- Protects the strain gauges in a walking robot's foot from knocks and fingers.
- It surrounds a load-measuring element and must never carry any of the foot's load.
- Datum: top of the element's seat, z upward. The seat is 16.98 mm in diameter from 0 to −8, with a groove 2.2 mm wide and 16 mm in diameter at −4.
- Below the seat the element is at most 15 mm across. It ends at −58 on a rubber tip of 20 mm diameter, which unscrews on its M6 stud.
- A gauge lead leaves sideways at z = −13, through a rubber grommet made for a 3 mm hole.
- It has to come off for gauge repair with a small key.
- Six a year.

If the sleeve touched the element at two places it would take part of the load and spoil the reading. So it is held at the top only. The upper 8 mm are bored to 17 mm and slip over the seat; an M2 set screw at −4 enters the groove and holds the sleeve without needing a tight fit.

Below that the bore is 16 mm, which leaves 0.5 mm all round the element. The sleeve ends at −57.5, another 0.5 mm short of the rubber tip. It cannot pass over the tip, so for a repair the tip is unscrewed, the grommet pulled out and the set screw backed off.

As drawn, the sleeve still does not come off. The gauge lead, 1.2 mm thick, stays threaded through its hole, and it jams where the element is a full 15 mm round, because the 16 mm bore leaves it 1 mm at most. The hole must be opened to the top edge by a slot 3 mm wide; the lead then slips out through the slot as the sleeve slides down.

I turn it from aluminium bar at 20 mm outside, flush with the tip, so there is no step to catch on a cable. The wall is 2 mm, and 1.5 mm at the seat, which is enough thread for a short M2 screw. A 3 mm cross hole at −13 takes the grommet. The top bore has a lead-in so the sleeve finds its seat.

The part in FreeCAD (millimetres):

```python
"""Foot sleeve."""

import math

import FreeCAD as App
import Part
from FreeCAD import Vector

EDGE = 0.3
FOOT_LENGTH, SLEEVE_D, SLEEVE_BORE, SLEEVE_GAP, WIRE_HOLE, WIRE_HOLE_Z, WIRE_ANGLE = 63, 20, 16, 0.5, 3, -13, -50
TIP_RISE = 5
FOOT_SEAT = 17
FOOT_SEAT_LENGTH = 8
SLEEVE_SCREW_ANGLE = 180


def barrel_of(d, z0, z1):
    return Part.makeCylinder(d / 2, abs(z1 - z0), Vector(0, 0, min(z0, z1)))


def lead_in(d, z, way, size=EDGE):
    """Chamfers the mouth of a bore that opens at z, toward way."""
    return Part.makeCone(d / 2 + size, d / 2, size, Vector(0, 0, z), Vector(0, 0, -way))


def cross_hole(d, z, angle=0, end=50):
    a = math.radians(angle)
    return Part.makeCylinder(d / 2, end, Vector(0, 0, z), Vector(math.cos(a), math.sin(a), 0))


TIP_Z = TIP_RISE - FOOT_LENGTH

end = TIP_Z + SLEEVE_GAP
part = barrel_of(SLEEVE_D, end, 0)
part = part.makeChamfer(EDGE, [e for e in part.Edges if isinstance(e.Curve, Part.Circle)])
part = part.cut(barrel_of(SLEEVE_BORE, end, 0))
part = part.cut(barrel_of(FOOT_SEAT, -FOOT_SEAT_LENGTH, 0))
part = part.cut(lead_in(FOOT_SEAT, 0, 1))
part = part.cut(cross_hole(WIRE_HOLE, WIRE_HOLE_Z, WIRE_ANGLE))
part = part.cut(cross_hole(2, -FOOT_SEAT_LENGTH / 2, SLEEVE_SCREW_ANGLE))

result = part.removeSplitter()
Part.show(result)
```
